Design the rear housing of a servo motor; 12,000 a year. It carries the rear bearing, the encoder and two cable connectors. The datum is its front joint face on the shaft axis, with z rearward and y up.

In front is a 106.2 mm bore, 5 mm deep, with M4 threads at (±52, 30.5) and (±30.5, −52) and a 3 mm dowel at (21, −53.3). The bore is in the middle housing, an extrusion 114 mm square with grooved sides. Its corners are cut back to (±44, ±36) and (±36, ±44) to clear the mounting bolts, and this part must leave them clear too. The 17 × 40 × 12 bearing starts at z = −0.5 and must slide against a wave spring 2 mm high. It carries 237 N radially.

The stator's coil ends, 53.4 mm inside, carry a ring-shaped connection board, 96 mm outside and 63 mm inside, whose live pins reach back to z = 7.5. Two sockets on the stator, 15.2 × 8 and 8.6 × 6.8 mm, reach rearward at radii 38.5 (315°) and 35 mm (225°). The encoder is 50 mm across, and its M3 screws seat at (±35.5, 0), z = 17. An M4 earth screw sits at (36, 16), z = 22.

The connectors seat at y = 58, x = ±19, z = 19.5, each on four M3 screws 22.6 mm apart. Their leads and plugs drop in there. The cover closes a 102 mm bore at z = 37, with M3 screws at (±29, 46.5) and (±46.5, −29).

So many seats at different heights call for a casting: A380, die-cast, then turned, milled and tapped. A slide forms the two lead windows and the connector screw holes, because they lie square to the main pull.

A 2.5 mm web divides the coil ends from the encoder room and carries a 48 mm hub, which fits inside the coil ends. The web's front face, at z = 11, leaves 3.5 mm of air to the live pins. The hub's bore is 40.02 mm, so the bearing can slide on its spring. Spigot and bearing seat are turned in one chucking to keep the shaft in line. Four low ribs stiffen the web.

Two windows in the web clear the stator's sockets by 1.3 mm all round. Raised bosses put the encoder and earth screws at their heights with little to machine.

The spigot is 4.5 mm long with an O-ring gland. A 4.5 mm lug plate takes the four joint screws. Pockets in the joint face keep the corners from becoming thick lumps, and the neighbouring housing covers them. Two shallow notches let a blade lift the cover.

The part in build123d (millimetres):

```python
"""Rear housing."""

import functools
import math
from build123d import *

FRAME = 114
FLANGE_T = 12
HALF = FRAME / 2
STOCK, DRAFT, CORE_DRAFT, CAST_R = 0.5, 1.5, 3, 1.5
LEAD_IN, SPIGOT_PLAY = 0.5, 0.04
GLAND_W = 2
GLAND_DEPTH = 1.15
PITCH = {3: 0.5, 4: 0.7, 5: 0.8, 8: 1.25}
DRILL_POINT = 140
DOWEL_HOLE_D = 3.1
DOWEL_HOLE_DEPTH = 4
HOUSING_L, ARM, CORNER_RELIEF = 125, 36, 44
GROOVE = [(HALF, 12.5, 6), (54, 20.5, 0.6), (HALF, 25.5, 0.6)]
REAR_BORE = 106.2
TIE_OUT = 52
TIE_ALONG = 30.5
TIE_HOLE_D = 4.5
REAR_TIES = [(i * a, b) for a, b in ((TIE_OUT, TIE_ALONG), (TIE_ALONG, -TIE_OUT)) for i in (1, -1)]
REAR_DOWEL = (21, -53.3)
REAR_BEARING = (17, 40, 12)
REAR_BEARING_AT = 136.5
BEARING_PLAY = 0.02
WAVE_GAP = 2
SPIGOT_L, SPIGOT_WALL, GLAND_FROM = 4.5, 2.8, 1
REAR_AT = FLANGE_T + HOUSING_L
REAR_L, LUG_T, PAD_Y = 37, 4.5, 58
FLUTE_Y, FLUTE_W, FLUTE_DEPTH = 17.3, 9, 1.6
KEEL_X, KEEL_W, KEEL_DEPTH = 16.5, 11, 2.8  # two flutes in the underside
REAR_SIDE = [(24.5, -HALF, 2), (24.5, -50.5, 1), (42, -ARM, 1), (HALF, -ARM, 1), (HALF, 24.5, 2.5), (50.5, 24.5, 1), (ARM, 42, 0.6)]
REAR_END = [(22.3, -55.4, 3), (22.5, -50.8, 1), (43, -33.3, 1), (55.4, -33, 4), (55.4, 23, 3), (50, 23.5, 1), (35, 41.8, 0.6)]
REAR_EDGE = 1.3
WEB_FROM, WEB_TO, WEB_R, REAR_HUB_D, REAR_HUB_END, REAR_LIP_D = 11, 13.5, 0.8, 48, 16, 24
REAR_RIB_W, REAR_RIB_H, REAR_RIB_ANGLES = 3, 2, (0, 90, 180, 270)
PRY_W = 9
PRY_DEPTH = 1.2
PRY_FROM = 52.2
COVER_SEAT_D, COVER_SEAT_DEPTH = 102, 5.5
BOSS_D, WING_R, WING_SEAT = 8, 35.5, 17
EARTH = (36, 16)
EARTH_SEAT = 22
LEAD_WINDOW, WINDOW_BACK, WINDOW_MOUTH_D, WINDOW_MOUTH_Y, CORED_D = (17.5, 15), 2.2, 19, 51.5, 2.5
CORE_OUTS = [([(54, -21.5), (54, -33.3), (44, -33.3), (50.5, -21.5)], 29.5), ([(33.2, 42.9), (33.2, 50.3), (23, 50.3)], 10),
             ([(33.3, 42.6), (33.3, 54.8), (16, 54.8), (16, 52), (24, 48.8)], 4.5)]  # mouth and depth of the pockets in the joint face
SOCKET_PLAY, WINDOW_DRAFT = 1.3, 2  # round the stator's sockets in the web; in the pad
COVER_OUT = 46.5
COVER_ALONG = 29
COVER_SCREWS = [(i * a, b) for a, b in ((COVER_ALONG, COVER_OUT), (COVER_OUT, -COVER_ALONG)) for i in (1, -1)]
SHORT_THREAD, SHORT_DRILL, BOSS_THREADS = 5.3, 6.1, {3: 7.3, 4: 9.3}  # depths of tapped holes
YOKE_R = 44
PHASES, SENSOR = (3, 4.2, 38.5, 315), (2, 3, 35, 225)
SOCKET_WALL = 1.2
PLUG_PLAY = 0.1
ELBOW_AT, ELBOW_Y = 156.5, 19
BASE_PITCH = 22.6


def polar(radius, angle):
    return radius * math.cos(math.radians(angle)), radius * math.sin(math.radians(angle))


def lean(length, angle):
    return length * math.tan(math.radians(angle))


def both_sides(corners):
    """The corners of the +x side, and their mirror images."""
    return [*corners, *((-c[0], *c[1:]) for c in reversed(corners))]


def outline(corners, plane=Plane.XY):
    """A closed sketch through corners (x, y) or (x, y, radius)."""
    if sum(a[0] * b[1] - a[1] * b[0] for a, b in zip(corners, [*corners[1:], corners[0]])) < 0:
        corners = corners[::-1]
    with BuildSketch(plane) as sketch:
        Polygon(*(c[:2] for c in corners), align=None)
        for radius in sorted({c[2] for c in corners if len(c) > 2}):
            spots = [c[:2] for c in corners if c[2:] == (radius,)]
            fillet([v for v in sketch.vertices() if any(math.dist((v.X, v.Y), spot) < 1e-4 for spot in spots)], radius)
    return sketch.sketch


def section(corners):
    """Half a section (radius, z), to be revolved about z."""
    return outline(corners, Plane.XZ)


def level(z):
    return Plane.XY.offset(z)


def drilled(d, depth, thread=0, thread_depth=0):
    """The room that a drill of d, and a tap after it, take below z = 0."""
    wall = [(thread / 2, 0), (thread / 2, -thread_depth), (d / 2, -thread_depth)] if thread else [(d / 2, 0)]
    with BuildPart() as hole:
        revolve(section([(0, 0), *wall, (d / 2, -depth), (0, -depth - lean(d / 2, 90 - DRILL_POINT / 2))]), Axis.Z)
    return hole.part


def tap_drill(thread):
    return round(thread - PITCH[thread] + 0.01, 1)


def tapped(thread, thread_depth, depth):
    return drilled(tap_drill(thread), depth, thread, thread_depth)


def spigot(d, way):
    """The turned wall of a spigot for a bore of d, with its gland and lead-in: (radius, z) from its shoulder at z = 0."""
    r, floor = (d - SPIGOT_PLAY) / 2, d / 2 - GLAND_DEPTH
    wall = [(r, 0), (r, GLAND_FROM), (floor, GLAND_FROM), (floor, GLAND_FROM + GLAND_W), (r, GLAND_FROM + GLAND_W), (r, SPIGOT_L - LEAD_IN), (r - LEAD_IN, SPIGOT_L)]
    return [(a, way * z) for a, z in wall]


def rib(width, height, start, end, foot, way=1):
    """A drafted rib along x from start to end that stands on z = foot, toward way."""
    root = width / 2 + lean(height, CORE_DRAFT)
    corners = [(root + 1.5, foot - way), (root + 1.5, foot - way * 0.2), (root, foot, 1), (width / 2, foot + way * height, 0.8)]
    with BuildPart() as part:
        extrude(outline(both_sides(corners), Plane.YZ.offset(start)), end - start)
    return part.part


def housing_corners(groove=GROOVE):
    """The outside of the extrusion: grooved sides, plain top and bottom, corners relieved for the mounting bolts."""
    quarter = [*groove, (HALF, ARM, 1), (CORNER_RELIEF, ARM, 5), (ARM, CORNER_RELIEF, 5), (ARM, HALF, 3.5)]
    return both_sides([*((x, -y, r) for x, y, r in reversed(quarter)), *quarter])


def plug_size(ways, pitch, wider=0):
    """Length and thickness of a plug's body, grown on every side."""
    return ways * pitch + 2 * wider, pitch + 1.2 + 2 * wider


def socket_place(socket):
    """Its row of contacts points away from the axis."""
    return Location(polar(*socket[2:]), socket[3])


REAR_SEAT_FROM = REAR_BEARING_AT - REAR_AT
REAR_SEAT_TO = REAR_SEAT_FROM + REAR_BEARING[2] + WAVE_GAP
BOSSES = [((WING_R, 0), WING_SEAT), ((-WING_R, 0), WING_SEAT), (EARTH, EARTH_SEAT)]
BASE_HOLES = [(i * BASE_PITCH / 2, k * BASE_PITCH / 2) for i in (1, -1) for k in (1, -1)]
PAD_SEATS = [(side * ELBOW_Y, ELBOW_AT - REAR_AT) for side in (1, -1)]
PAD_SCREWS = [(x + i, z + k) for x, z in PAD_SEATS for i, k in BASE_HOLES]


def encoder_room():
    end, hub, room, seat = REAR_L + STOCK, REAR_HUB_D / 2, COVER_SEAT_D / 2 - 0.3, REAR_SEAT_TO - STOCK
    with BuildPart() as part:
        revolve(section([(0, end), (room, end), (room - lean(end - WEB_TO, 1.9), WEB_TO, WEB_R), (hub + 0.5, WEB_TO, CAST_R), (hub - 1.5, REAR_HUB_END), (REAR_LIP_D / 2 + 0.2, REAR_HUB_END), (REAR_LIP_D / 2, seat), (0, seat)]), Axis.Z)
    return part.part


def core_outs():
    """Pockets that keep the corners of the rear housing thin; the middle housing covers them."""
    with BuildPart() as pockets:
        for corners, depth in CORE_OUTS:
            for i in (1, -1):
                extrude(outline([(i * x, y, 1.3) for x, y in corners], level(-STOCK)), depth, taper=2)
    return pockets.part


def pad_cores():
    """What a slide forms in the pad: a window with a round mouth for each connector's leads, and the holes for its screws."""
    with BuildPart() as cores:
        with BuildSketch(Plane.XZ.offset(-ARM)):
            with Locations(*((x, z + WINDOW_BACK) for x, z in PAD_SEATS)):
                SlotOverall(*LEAD_WINDOW)
        extrude(amount=ARM - PAD_Y - 1, taper=-WINDOW_DRAFT)
        with BuildSketch(Plane.XZ.offset(-WINDOW_MOUTH_Y)):
            with Locations(*PAD_SEATS):
                Circle(WINDOW_MOUTH_D / 2)
        extrude(amount=WINDOW_MOUTH_Y - PAD_Y - 1, taper=-WINDOW_DRAFT)
        with BuildSketch(Plane.XZ.offset(SHORT_THREAD - PAD_Y)):
            with Locations(*PAD_SCREWS):
                Circle(CORED_D / 2)
        extrude(amount=-SHORT_THREAD - 1)
    return cores.part


@functools.cache
def rear_housing_casting():
    face, end, tip, mouth = -STOCK, REAR_L + STOCK, -SPIGOT_L - STOCK, REAR_SEAT_FROM - STOCK
    outer, inner, hub = REAR_BORE / 2 + STOCK, REAR_BORE / 2 - SPIGOT_WALL, REAR_HUB_D / 2
    room, bore, seat = COVER_SEAT_D / 2 - 0.4, REAR_BEARING[1] / 2 - 0.25, REAR_SEAT_TO - STOCK
    flute = [(HALF, FLUTE_Y - FLUTE_W / 2, 6), (HALF - FLUTE_DEPTH, FLUTE_Y, 0.6), (HALF, FLUTE_Y + FLUTE_W / 2, 0.6)]
    smaller = 1 - lean(LUG_T - face, DRAFT) / HALF
    with BuildPart() as housing:
        # lug plate, in which the grooves of the extrusion run out, and the faceted body with the connector pad
        loft([outline([(x * smaller, y * smaller, r) for x, y, r in housing_corners()], level(face)), outline(housing_corners(flute), level(LUG_T))], ruled=True)
        rows = ((REAR_SIDE, PAD_Y + 0.8, LUG_T, 1), (REAR_END, PAD_Y + 0.3, end - REAR_EDGE, 1), (REAR_END, PAD_Y + 0.3, end, 1 - 0.7 * REAR_EDGE / HALF))
        loft([outline([(x * size, y * size, r) for x, y, r in both_sides([*side, (side[-1][0], pad, 2)])], level(z)) for side, pad, z, size in rows], ruled=True)
        for i in (1, -1):
            for k in (1, -1):
                floors = ((HALF - FLUTE_DEPTH, LUG_T), (REAR_END[3][0] - 0.4, end))
                loft([outline([(i * x, k * FLUTE_Y, 0.6), (i * (x + 2 * FLUTE_DEPTH), k * FLUTE_Y + FLUTE_W), (i * (x + 2 * FLUTE_DEPTH), k * FLUTE_Y - FLUTE_W)], level(z)) for x, z in floors], ruled=True, mode=Mode.SUBTRACT)
            floors = ((KEEL_DEPTH - HALF, LUG_T), (KEEL_DEPTH + 0.6 - HALF, end))
            loft([outline([(i * KEEL_X, y, 6), (i * KEEL_X + KEEL_W, y - 2 * KEEL_DEPTH), (i * KEEL_X - KEEL_W, y - 2 * KEEL_DEPTH)], level(z)) for y, z in floors], ruled=True, mode=Mode.SUBTRACT)
        revolve(section([(0, tip), (outer - 0.2, tip), (outer, face), (0, face)]), Axis.Z)
        # room for the coil ends, bearing hub, web and encoder room
        deep = lean(WEB_FROM - tip, 2.5)
        revolve(section([(0, tip), (inner, tip), (inner - deep, WEB_FROM, WEB_R), (hub + 0.5, WEB_FROM, CAST_R), (hub, mouth), (bore, mouth), (bore - lean(seat - mouth, 2.5), seat, 1), (0, seat)]), Axis.Z, mode=Mode.SUBTRACT)
        add([encoder_room(), pad_cores(), core_outs()], mode=Mode.SUBTRACT)
        with Locations(*((x, y, end) for x, y in COVER_SCREWS)):
            Hole(CORED_D / 2, SHORT_THREAD)
        for angle in REAR_RIB_ANGLES:
            add(rib(REAR_RIB_W, REAR_RIB_H, hub - 2, room + 1, WEB_TO), rotation=(0, 0, angle))
        for (x, y), top in BOSSES:
            with Locations((x, y, WEB_TO)):
                high = top + STOCK - WEB_TO
                Cone(BOSS_D / 2 + lean(high, CORE_DRAFT), BOSS_D / 2, high, align=(Align.CENTER, Align.CENTER, Align.MIN))
        # windows through which the stator's sockets stand into the encoder room
        with BuildSketch(level(WEB_FROM)):
            for socket in (PHASES, SENSOR):
                with Locations(socket_place(socket)):
                    RectangleRounded(*plug_size(*socket[:2], PLUG_PLAY + SOCKET_WALL + SOCKET_PLAY), 2)
        extrude(amount=WEB_TO - WEB_FROM, taper=-CORE_DRAFT - 1, mode=Mode.SUBTRACT)
        # notches for a blade under the cover's tabs
        with BuildSketch(level(REAR_L - PRY_DEPTH)):
            with PolarLocations(PRY_FROM + PRY_W / 2, 2, 90):
                RectangleRounded(PRY_W, PRY_W, 1.5)
        extrude(amount=PRY_DEPTH + STOCK, taper=-5, mode=Mode.SUBTRACT)
    return housing.part


def rear_seat():
    """The turned seat (radius, z) in which the rear bearing floats."""
    r = (REAR_BEARING[1] + BEARING_PLAY) / 2
    return [(r + LEAD_IN, REAR_SEAT_FROM), (r, REAR_SEAT_FROM + LEAD_IN), (r, REAR_SEAT_TO)]


def cover_seat():
    r = COVER_SEAT_D / 2
    return [(r + LEAD_IN, REAR_L), (r, REAR_L - LEAD_IN), (r, REAR_L - COVER_SEAT_DEPTH)]


far = FRAME
with BuildPart() as housing:
    add(rear_housing_casting())
    front = [(far, 0), *spigot(REAR_BORE, -1), (YOKE_R, -SPIGOT_L), (YOKE_R, REAR_SEAT_FROM), *rear_seat(), (0, REAR_SEAT_TO)]
    revolve(section([*front, (0, -REAR_L), (far, -REAR_L)]), Axis.Z, mode=Mode.SUBTRACT)
    revolve(section([(far, REAR_L), *cover_seat(), (0, REAR_L - COVER_SEAT_DEPTH), (0, 2 * REAR_L), (far, 2 * REAR_L)]), Axis.Z, mode=Mode.SUBTRACT)
    with Locations((0, PAD_Y, 0)):
        Box(far, far, 2 * far, align=(Align.CENTER, Align.MIN, Align.CENTER), mode=Mode.SUBTRACT)
    with Locations(*(Location((x, PAD_Y, z), (-90, 0, 0)) for x, z in PAD_SCREWS)):
        add(tapped(3, SHORT_THREAD, SHORT_DRILL), mode=Mode.SUBTRACT)
    with Locations(*((x, y, REAR_L) for x, y in COVER_SCREWS)):
        add(tapped(3, SHORT_THREAD, SHORT_DRILL), mode=Mode.SUBTRACT)
    for ((x, y), top), thread in zip(BOSSES, (3, 3, 4)):
        with Locations((x, y, top)):
            Cylinder(BOSS_D / 2 + 1, 1, align=(Align.CENTER, Align.CENTER, Align.MIN), mode=Mode.SUBTRACT)
            add(tapped(thread, BOSS_THREADS[thread], top - WEB_FROM + 1), mode=Mode.SUBTRACT)
    with Locations(*((x, y, LUG_T) for x, y in REAR_TIES)):
        Hole(TIE_HOLE_D / 2, LUG_T)
    with Locations(Location((*REAR_DOWEL, 0), (180, 0, 0))):
        add(drilled(DOWEL_HOLE_D, DOWEL_HOLE_DEPTH), mode=Mode.SUBTRACT)

result = housing.part
```
